- Sits between the blade of a grinding jar and the nylon cap of the nut that clamps it. It gives the nut a hard face to turn on and must stay on the cap when the nut is off.
- Datum: upper face of the blade.
- Below: the blade's hub, at least 17 mm wide. The shaft's 8 mm spigot stands 0.1 mm above the datum and must not be clamped.
- Above: the cap's round flange, 17.5 mm across and 3.5 mm thick, its lower edge rounded to 1 mm and its upper to 0.5 mm. A hexagon, 12 mm across flats, rises from it and takes a spanner. A steel insert, 11 mm across, lies flush in the flange's underside and carries the clamping force.
- Food, water and grit at up to 18,000 rpm.
- Yearly need: 200,000.

This piece has to be hard-wearing, food-safe and impossible to lose, so I make it as a shallow cup of 0.5 mm stainless 304 that wraps the flange. The cup is 17.8 mm inside, an easy fit on the 17.5 mm flange, and its 1 mm inner corner matches the flange's rounded edge.

Its floor lies between insert and blade, so the clamping force runs through steel all the way. The 8.4 mm hole clears the shaft's spigot.

Five tabs, 3 mm wide, fold over the flange's top and hold the cup on the cap. They end at 7.2 mm radius, just outside the hexagon's corners at 6.9 mm, so a spanner still goes on. A tab six times as wide as it is thick folds cleanly.

The cup is drawn and trimmed in the press, with the tabs left standing. They are bent on assembly.

CAD program (CadQuery, mm):

```python
"""Nut collar. A steel cup under the nut cap, which bears on the blade; its tabs hold it on the cap's flange."""

import cadquery as cq

JOURNAL = 8
CUP_T, CUP_BEND = 0.5, 1  # sheet thickness and inner bend radius
NUT_FLANGE_D = 17.5
NUT_FLANGE_T = 3.5
NUT_CUP_D, NUT_CUP_HOLE = NUT_FLANGE_D + 0.3, JOURNAL + 0.4  # the hole clears the shaft's spigot
TABS = 5
TAB_W = 3
TAB_R = 7.2


def make_cup(inside, height, hole):
    """A drawn cup that stands on its floor."""
    return (
        cq.Workplane("XY")
        .circle(inside / 2 + CUP_T)
        .extrude(height)
        .faces("<Z")
        .edges()
        .fillet(CUP_BEND + CUP_T)
        .faces(">Z")
        .shell(-CUP_T)
        .cut(cq.Workplane("XY").circle(hole / 2).extrude(height))
    )


folded = True

wall, lip = NUT_CUP_D / 2, CUP_T + NUT_FLANGE_T
profile = cq.Workplane("XZ").moveTo(wall, lip - 1).lineTo(wall + CUP_T, lip - 1)
if folded:
    profile = (
        profile.lineTo(wall + CUP_T, lip - CUP_T)
        .tangentArcPoint((wall - CUP_T, lip + CUP_T), relative=False)
        .lineTo(TAB_R, lip + CUP_T)
        .lineTo(TAB_R, lip)
        .lineTo(wall - CUP_T, lip)
        .tangentArcPoint((wall, lip - CUP_T), relative=False)
        .close()
    )
else:
    top = lip + wall - TAB_R
    profile = profile.lineTo(wall + CUP_T, top).lineTo(wall, top).close()

tabs = profile.revolve(360, (0, 0, 0), (0, 1, 0)).intersect(
    cq.Workplane("XY")
    .polarArray(wall, 0, 360, TABS)
    .rect(wall, TAB_W)
    .extrude(3 * lip)
)
collar = make_cup(NUT_CUP_D, lip - CUP_T, NUT_CUP_HOLE).union(tabs)

result = collar
```
